The motor's front bearing fixes the shaft lengthwise, so its outer ring must be held in the front shield from the inside. Design what holds it.

Take the bearing's inner-side face as zero, with distances into the motor. The bearing is a 6205. Its outer ring is 52 mm outside and solid down to 44 mm; the inner ring, 33.6 mm outside, turns. The shield's boss ends 0.15 mm short of the bearing's face. It has three M4 threads, 9.5 mm deep, evenly spaced on a 62 mm circle.

The shaft behind the bearing is 31 mm thick and carries a 40 mm collar from 3.3 mm on. The rotor's end comes at 6.3 mm, and the winding's insulators stand outside a 76 mm circle. The shaft can be pushed into the motor with 98 N. Oil-free air, but damp is possible before assembly. One per motor, 12,000 a year.

98 N over three screws is only 33 N each, so a flat plate does the job: DC01 steel, 1.9 mm thick, pierced, blanked and zinc plated against damp.

The bore is 45 mm. It laps the outer ring by 3.5 mm all round and stays 5.7 mm clear of the turning inner ring. The bearing stands 0.15 mm proud of the boss, so the screws pull the plate onto the ring first and really clamp it.

The outside is 73 mm, which leaves more than 3 mm of metal beyond the 4.5 mm screw holes and 1.5 mm to the insulators. The plate ends 1.4 mm before the shaft's collar. Low button heads, 2.2 mm high, then reach to 4.1 mm and clear the rotor's end by 2.2 mm.

Both faces are alike, so it can't be fitted the wrong way round.

CAD program (build123d, mm):

```python
"""Bearing retainer."""

import math
from build123d import *

CLEARANCE = {3: 3.4, 4: 4.5}
BEARING_RELIEF_D = 45
RETAINER_D, RETAINER_T, RETAINER_PCD = 73, 1.9, 62
LOW = (Align.CENTER, Align.CENTER, Align.MIN)


def turned(point, degrees):
    c, s = math.cos(math.radians(degrees)), math.sin(math.radians(degrees))
    return (point[0] * c - point[1] * s, point[0] * s + point[1] * c, *point[2:])


def around(point, count, start=0):
    return [turned(point, start + 360 * k / count) for k in range(count)]


RETAINER_HOLES = around((RETAINER_PCD / 2, 0), 3, 90)

with BuildPart() as retainer:
    Cylinder(RETAINER_D / 2, RETAINER_T, align=LOW)
    Hole(BEARING_RELIEF_D / 2)
    with Locations(RETAINER_HOLES):
        Hole(CLEARANCE[4] / 2)

result = retainer.part
```
